First reduction wheel of a small servo. It turns together with a steel pinion on the same axis, at up to 5,800 rpm in both directions, greased.

- Driven by a 9-tooth pinion: module 0.3, 20°, profile shift +0.45, axis 6.6 mm away. The two axes are bored from opposite sides of the housing, so their distance varies more than usual.
- Fixed to an 11-tooth pinion: module 0.3, profile shift +0.4. For 1.0 mm at its end the teeth are left soft and turned down to 3.54 mm across, up to a shoulder.
- Height: from 0.2 mm above the deck; a fixed boss overhangs the rim at 1.4 mm.
- Torque 33 mN m at stall.
- Must run true, and must not turn on its pinion.
- 5,000 a year.

At 6.6 mm centres and module 0.3 the pair has 44 teeth, so this wheel has 35. Its shift of -0.45 matches the pinion's and keeps the centres standard. The uncertain centre distance is met by thinning each tooth by 0.05 mm.

The wheel is a plain disc 1.0 mm thick, the length of the soft stub, which leaves 0.2 mm under the boss. It is turned from 16MnCr5, broached, hobbed, case-hardened and ground flat. The tooth load is only 33 / 5.25 = 6.3 N; the hard case is there for wear.

The hole has the pinion's own involute form, 0.01 mm smaller across each tooth and over the tips. The turned tips centre the wheel and the flanks drive it, so it needs no key. Being hard, it beds into the soft stub when pressed on. A countersink on the face that meets the stub first starts it straight.

The model, in CadQuery:

```python
"""First wheel. The origin is the middle of its underside, 0.2 mm above the deck; +Z points away from the deck, and the pinion enters from the top."""

import math
import cadquery as cq


class Gear:
    def __init__(self, module, teeth, shift, backlash, topping=0):  # backlash comes off each tooth, topping off its tip
        self.module = module
        self.teeth = teeth
        self.shift = shift
        self.backlash = backlash
        self.topping = topping


FIRST_WHEEL = Gear(0.3, 35, -0.45, 0.05)
IDLER_PINION = Gear(0.3, 11, 0.4, 0.006, topping=0.04)
PRESSURE_ANGLE = 20
pitch_r = lambda gear: gear.module * gear.teeth / 2
stub_r = lambda gear: pitch_r(gear) + gear.module * gear.shift  # a pinion's teeth are turned down to this under its wheel
tip_r = lambda gear: stub_r(gear) + gear.module - gear.topping
root_r = lambda gear: stub_r(gear) - 1.25 * gear.module
FIRST_WHEEL_B = 1
STUB_PRESS, STUB_MOUTH = 0.01, 0.06  # across a tooth and over the tips; the socket's countersink begins so far outside the tips


def polar(radius, angle):
    return radius * math.cos(angle), radius * math.sin(angle)


def half_tooth(gear, radius):
    """Half the angle that a tooth takes up at this radius."""
    involute = lambda a: math.tan(a) - a
    pressure = math.radians(PRESSURE_ANGLE)
    thickness = gear.module * (math.pi / 2 + 2 * gear.shift * math.tan(pressure)) - gear.backlash
    return thickness / (2 * pitch_r(gear)) + involute(pressure) - involute(math.acos(min(pitch_r(gear) * math.cos(pressure) / radius, 1)))


def toothed(gear):
    """Involute teeth, one of them on +X."""
    root, tip, base_r = root_r(gear), tip_r(gear), pitch_r(gear) * math.cos(math.radians(PRESSURE_ANGLE))
    flank = [(r, half_tooth(gear, r)) for r in (base_r + (tip - base_r) * part for part in (0, 0.1, 0.3, 0.65, 1))]
    step, base = 2 * math.pi / gear.teeth, flank[0][1]
    outline = cq.Workplane("XY").moveTo(*polar(root, -base))
    for k in range(gear.teeth):
        middle = k * step
        up = [polar(r, middle - a) for r, a in flank]
        down = [polar(r, middle + a) for r, a in reversed(flank)]
        outline = (
            outline.lineTo(*up[0])
            .threePointArc(up[1], up[2])
            .threePointArc(up[3], up[4])
            .threePointArc(polar(tip, middle), down[0])
            .threePointArc(down[1], down[2])
            .threePointArc(down[3], down[4])
            .lineTo(*polar(root, middle + base))
            .threePointArc(polar(root, middle + step / 2), polar(root, middle + step - base))
        )
    return outline.close()


def socket_radii(pinion):
    """The narrowest and the widest of the broached hole that takes a pinion's shortened teeth, and its countersink."""
    return root_r(pinion) + 0.4 * pinion.module, stub_r(pinion) - STUB_PRESS / 2, stub_r(pinion) + STUB_MOUTH


def stub_socket(pinion, depth):
    """That hole has the pinion's own involute flanks and round tips, smaller by the press."""
    inner, outer, _ = socket_radii(pinion)
    pressed = Gear(pinion.module, pinion.teeth, pinion.shift, pinion.backlash + STUB_PRESS, pinion.topping)
    return (
        toothed(pressed)
        .extrude(depth)
        .intersect(cq.Workplane("XY").circle(outer).extrude(depth))
        .union(cq.Workplane("XY").circle(inner).extrude(depth))
    )


gear = FIRST_WHEEL
width = FIRST_WHEEL_B
pinion = IDLER_PINION

inner, _, mouth = socket_radii(pinion)
wheel = (
    toothed(gear)
    .extrude(width)
    .cut(stub_socket(pinion, width))
    .faces(">Z")
    .workplane(origin=(0, 0, width))
    .cskHole(inner, 2 * mouth, 90)
)

result = wheel
```
